Please design the plain strip of our helium hull. Ten strips of 36 degrees, each running from nose to tail, make up the envelope.

- Hull form: 2,100 mm long. From the nose tip, where it starts square to the axis, the meridian is a chain of tangent arcs (radius in mm, turn): 260, 36°; 670, 24°; 1,065, 18°; 1,470, 12°; 2,050, 12°; 2,290, 14°; then 611 to the tail tip. The largest radius is 491.
- Neighbours: another strip along each edge. Separate end patches cover the tips out to a radius of 45 mm.
- The outside must stay smooth, because printed film is stuck on it.
- Pressure: 100 Pa of helium, up to 230 Pa when the hall warms.
- Mass: at most 75 g for each strip, which covers about 0.52 m².

We need 600 a year.

The mass limit allows about 140 g/m², so I take nylon knit with polyurethane film on both faces, 0.25 mm thick and 125 g/m². The strip weighs 0.52 x 125 = 65 g, and its lap adds about 2 g. The film holds the gas and welds to itself.

The strip is laser cut flat and laid on a curved saddle for welding. That needs no deep forming, which would thin the cloth.

One edge is plain. The other carries a lap 6 mm wide, one cloth thickness further in, so the next strip lies on it and the outside stays smooth. At 230 Pa the seam carries 230 x 0.491 = 113 N/m, which is only 0.02 MPa of shear over 6 mm.

The lap stops at a radius of 32 mm at both ends. The patches reach 45 mm, so they overlap its ends by 13 mm and seal them.

The part in CadQuery (millimetres):

```python
"""Gore. It runs from nose to tail; the next gore is welded onto its lap."""

import math
import cadquery as cq

HULL_LENGTH = 2100
HULL_ARCS = [(260, 36), (670, 24), (1065, 18), (1470, 12), (2050, 12), (2290, 14)]  # radius and turn of each arc of the meridian
SKIN = 0.25
GORES, GORE_LAP, JOGGLE = 10, 6, 0.5  # each lap steps in under the next gore, so the outside stays smooth
GORE_ANGLE = 360 / GORES
LAP_STATIONS = (2, 2082)
BANDS = 7  # each long arc of the skin is laid out in so many even parts


def sin(degrees):
    return math.sin(math.radians(degrees))


def cos(degrees):
    return math.cos(math.radians(degrees))


def hull_arcs():
    """Centre, radius, and first and last slope of each tangent arc of the meridian; the last one closes on the tail's tip."""
    arcs, x, r, slope = [], 0, 0, 90
    for radius, turn in HULL_ARCS:
        cx, cr = x + radius * sin(slope), r - radius * cos(slope)
        arcs.append((cx, cr, radius, slope, slope - turn))
        slope -= turn
        x, r = cx - radius * sin(slope), cr + radius * cos(slope)
    rest = HULL_LENGTH - x
    radius = (rest**2 + r**2) / (2 * (rest * sin(slope) + r * cos(slope)))
    cx, cr = x + radius * sin(slope), r - radius * cos(slope)
    return [*arcs, (cx, cr, radius, slope, -math.degrees(math.acos(-cr / radius)))]


def hull_at(station):
    """The hull's slope at a station."""
    cx, _, radius = next(a[:3] for a in hull_arcs() if station <= a[0] - a[2] * sin(a[4]))
    return math.degrees(math.asin((cx - station) / radius))


def skin_line(offset, front, rear):
    """Start, middle and end of each arc of the meridian between two stations, offset outward, with its long arcs in bands."""
    first, last = hull_at(front), hull_at(rear) if rear < HULL_LENGTH else -90
    spans = []
    for cx, cr, radius, start, end in hull_arcs():
        if cr < 0 and end == hull_arcs()[-1][4]:
            end = -math.degrees(math.acos(-cr / (radius + offset)))
        start, end = min(start, first), max(end, last)
        if start > end:
            bands = BANDS if spans else 1
            for k in range(bands):
                slopes = [start + (end - start) * t / bands for t in (k, k + 0.5, k + 1)]
                spans.append([(cx - (radius + offset) * sin(s), cr + (radius + offset) * cos(s)) for s in slopes])
    return spans


def skin_section(outer, inner, front=0, rear=HULL_LENGTH):
    """What lies between two offsets from the meridian and between two stations, at the top of the hull."""
    outside, inside = skin_line(outer, front, rear), skin_line(inner, front, rear)
    section = cq.Workplane("XZ").moveTo(*outside[0][0])
    for _, middle, end in outside:
        section = section.threePointArc(middle, end)
    section = section.lineTo(*inside[-1][2])
    for start, middle, _ in reversed(inside):
        section = section.threePointArc(middle, start)
    return section.close()


def gore_lap():
    """A strip of even width along the edge of a gore that starts at the top."""
    strip = (
        cq.Workplane("XY")
        .box(HULL_LENGTH, JOGGLE + GORE_LAP, HULL_LENGTH, centered=(False, False, True))
        .translate((0, -GORE_LAP, 0))
        .rotate((0, 0, 0), (1, 0, 0), GORE_ANGLE)
    )
    return (
        skin_section(-SKIN, -2 * SKIN, *LAP_STATIONS)
        .revolve(GORE_ANGLE, (0, 0), (1, 0))
        .rotate((0, 0, 0), (1, 0, 0), GORE_ANGLE / 2)
        .intersect(strip)
    )


gore = skin_section(0, -SKIN).revolve(GORE_ANGLE, (0, 0), (1, 0)).union(gore_lap())

result = gore
```
